Colour and infrared sensors in a robot's belly look at the floor through this window. Datum: the middle of the wheel axle, x to the rear, y along the axle.

- The belly is a barrel of 40 mm radius round the axle, slightly smaller toward its ends, with a 2.4 mm wall.
- The opening, measured outside, is 17.3 mm along x and 37.5 mm along y, centred on the axle. A tongue 13 mm wide runs on to x = 22.
- The window goes in from inside and must not fall or be pushed out.
- An opaque baffle reaches in from behind to 39.3 mm from the axle. At its back, 31 mm below the axle, it is 14.8 x 35 mm with a tongue 10.4 mm wide; from there its sides lean in by 0.6 degrees. A circuit board holds it there.
- Visible light and near infrared must pass, with little stray light sideways.
- Pupils touch it, and it gets knocked from below.
- Yearly need: 5,000.

Clear polycarbonate passes both kinds of light and survives knocks from below, and moulding lets the pane follow the barrel. Both faces of the pane come from polished tool surfaces.

The part is a shallow tray. Its pane is 1.1 mm thick and stands 0.4 mm proud of the barrel. Because it is so thin, the baffle comes close to the floor and little light can travel sideways in the plastic. Side walls of 1.1 mm rise through the shell's opening with 0.15 mm of play and surround the baffle.

Behind the shell a flange about 1.1 mm thick reaches 1.05 mm past the opening's edge all round, so the window can't drop out. Pushed from outside, it meets the baffle and, through it, the board. It needs no screws or adhesive. The sides have 0.6 degrees of draft.

The part in OpenSCAD (millimetres):

```openscad
// Sensor window. A thin clear tray with a flange behind the shell; it looks dark from the shroud that fills it.

$fn = 96;

WALL = 2.4;
DRAFT = 0.6;  // on every moulded wall
BARREL_R = 40;
DRIVE_END = 43.5;
DRIVE_END_R = 37;
WINDOW_W = 13;
WINDOW_REAR = 22;
WINDOW_PROUD = 0.4;
WINDOW_BAR = 37.6;
WINDOW_BAR_W = 17.4;
PANE_T = 1.1;

CORNER_R = 2.5;
PRISM_TOP = -23;
PRISM_BOTTOM = -45;
BARREL_FN = 240;
ARC_STEPS = 24;

// A rounded rectangle at PRISM_TOP, drawn down to PRISM_BOTTOM; its sides lean in on the way.
module drafted(w, l, grow) {
    h = PRISM_TOP - PRISM_BOTTOM;
    r = CORNER_R + grow;
    hull()
        for (x = [-1, 1], y = [-1, 1])
            translate([x * (w / 2 - CORNER_R), y * (l / 2 - CORNER_R), PRISM_BOTTOM])
                cylinder(h = h, r1 = r - h * tan(DRAFT), r2 = r);
}

// Half section of a barrel, radius across and length upward.
// inset: how far inside the skin; a room runs out past the ends.
module barrel_profile(mid_r, end_r, half, inset) {
    reach = half + (inset > 0 ? 1 : 0);
    sag = (mid_r - end_r) * pow(reach / half, 2);
    arc_r = (reach * reach + sag * sag) / (2 * sag);
    sweep = asin(reach / arc_r);
    polygon(concat(
        [for (i = [0 : ARC_STEPS])
            let (a = sweep * (2 * i / ARC_STEPS - 1))
            [mid_r - inset - arc_r * (1 - cos(a)), arc_r * sin(a)]],
        [[0, reach], [0, -reach]]
    ));
}

module drive_barrel(inset) {
    rotate([90, 0, 0])
        rotate_extrude($fn = BARREL_FN)
            barrel_profile(BARREL_R, DRIVE_END_R, DRIVE_END, inset);
}

// The sensor window's outline: a bar across the belly and a tongue toward the rear.
module window_prism(grow) {
    union() {
        drafted(WINDOW_BAR_W, WINDOW_BAR, grow);
        translate([WINDOW_REAR / 2 + 1, 0, 0])
            drafted(WINDOW_REAR - 2, WINDOW_W, grow);
    }
}

module flange() {
    intersection() {
        window_prism(1.2);
        drive_barrel(WALL + 0.03);
    }
}

module tray() {
    intersection() {
        window_prism(-PANE_T);
        drive_barrel(PANE_T - WINDOW_PROUD);
    }
}

difference() {
    union() {
        intersection() {
            window_prism(0);
            drive_barrel(-WINDOW_PROUD);
        }
        flange();
    }
    drive_barrel(WALL + 1.1);
    tray();
}
```
